An isolator's handle must snap between OFF and ON, a quarter turn apart, and never rest between them. This wheel on the shaft gives the snap and ends the travel.

The shaft is 8 x 5 mm flat bar. The wheel sits in a chamber 11 mm high and its hub runs in a 13.3 mm hole through the 2 mm floor. Two steel rollers, 7 mm across and 6 mm long, press on it from opposite sides in greased guides. At rest their centres are 11.4 mm from the axis and each is pushed with 53 N, rising by 5.8 N for each mm outward.

The contacts part at about 50° from ON, so the wheel must be past its dead point by then. The hand may need at most 1.5 N m. The housing has flat stops with 0.6° of draft, 3 mm off the axis and 13.3 to 16.1 mm out, two for each end of the turn. Their faces lie at 45° to the line through the two rollers, and in OFF and in ON the shaft's 8 mm width is parallel to the two faces that end the turn there. They must take 4.5 N m. Make 10,000 a year.

Four notches, 90° apart, hold the rollers in OFF and ON, and pointed arches between them put the dead point at 45°, ahead of the contacts. The crests are rounded by only 1 mm, so a roller has almost nowhere to balance.

Each crest lifts its roller 5 mm, from 53 to 82 N. The mean torque up to the crest is 2 x 68 N x 5 mm / 0.785 rad = 0.87 N m. The peak is estimated at 1.3 N m and is still to be tested.

Two arms, 6 mm wide and 4 mm thick, reach 16 mm from the axis and land flat on the stops. At 4.5 N m each takes 4500 / (2 x 14.4) = 156 N, about 35 MPa on the 2.2 x 2 mm that touches, since draft frees the front half.

The wheel is moulded in glass-filled nylon, parted at half height. A close slot of 8.1 x 5.1 mm keeps it in step with the shaft. Four 3.4 mm holes core out the lobes behind the crests, and a 13 mm hub runs in the floor.

The part in build123d (millimetres):

```python
"""Detent wheel. Its arms meet the housing's stops in OFF and ON."""

from build123d import *

DRAFT, PLAY, ROOT_R = 0.6, 0.2, 0.5
WALL = 2
DETENT_H = 13
SHAFT_W = 8
SHAFT_T = 5
SHAFT_EDGE = 0.5
HUB_D = 13
HUB_SLOT = (SHAFT_W + 0.1, SHAFT_T + 0.1, SHAFT_EDGE)
THROW, DIAGONAL = 90, 45
NOTCH_R, CREST_R, CREST_ROUND, FLANK_R, ARM_R, ARM_W, ARM_T = 7, 13, 1, 9.2, 16, 6, 4
BLOCK_H = DETENT_H - WALL - 2 * PLAY
BLOCK_Z = (DETENT_H + WALL) / 2
FLANK = RadiusArc((NOTCH_R, 0), Vector(CREST_R, 0).rotate(Axis.Z, THROW / 2), -FLANK_R).edge()


def upright(part):
    """The faces along z, which take draft."""
    return part.faces().filter_by(lambda face: abs(face.normal_at().Z) < 1e-6)


def hub(length, parting):
    """The sleeve that insulates the shaft and runs in a housing's floor; it narrows both ways from the parting."""
    with BuildPart() as sleeve:
        with BuildSketch(Plane.XZ):
            Polygon((0, 0.05), (HUB_D / 2 - 0.08, 0.05), (HUB_D / 2, parting), (HUB_D / 2 - 0.08, length), (0, length))
        revolve()
    return sleeve.part


def detent_star():
    """Four pointed arches: a roller can rest only in a notch."""
    with BuildSketch() as star:
        with BuildLine(), PolarLocations(0, 360 // THROW, DIAGONAL):
            add([FLANK, FLANK.mirror(Plane.XZ)])
        make_face()
        fillet(vertices().filter_by(lambda v: Vector(v).length > NOTCH_R + 1), CREST_ROUND)
    return star.sketch


with BuildPart() as wheel:
    with BuildSketch(Plane.XY.offset(BLOCK_Z)):
        add(detent_star())
    extrude(amount=BLOCK_H / 2)
    with BuildSketch(Plane.XY.offset(BLOCK_Z)):
        RectangleRounded(2 * ARM_R, ARM_W, ROOT_R, rotation=DIAGONAL - THROW / 2)
    extrude(amount=ARM_T / 2)
    draft(upright(wheel), Plane.XY.offset(BLOCK_Z), DRAFT)
    mirror(about=Plane.XY.offset(BLOCK_Z))
    add(hub(BLOCK_Z + BLOCK_H / 2, BLOCK_Z))
    with BuildSketch(Plane.XY.offset(BLOCK_Z)):
        RectangleRounded(*HUB_SLOT)
        with PolarLocations(8.5, 360 // THROW):
            Circle(1.7)
    extrude(amount=BLOCK_Z, both=True, taper=-DRAFT, mode=Mode.SUBTRACT)

result = wheel.part
```
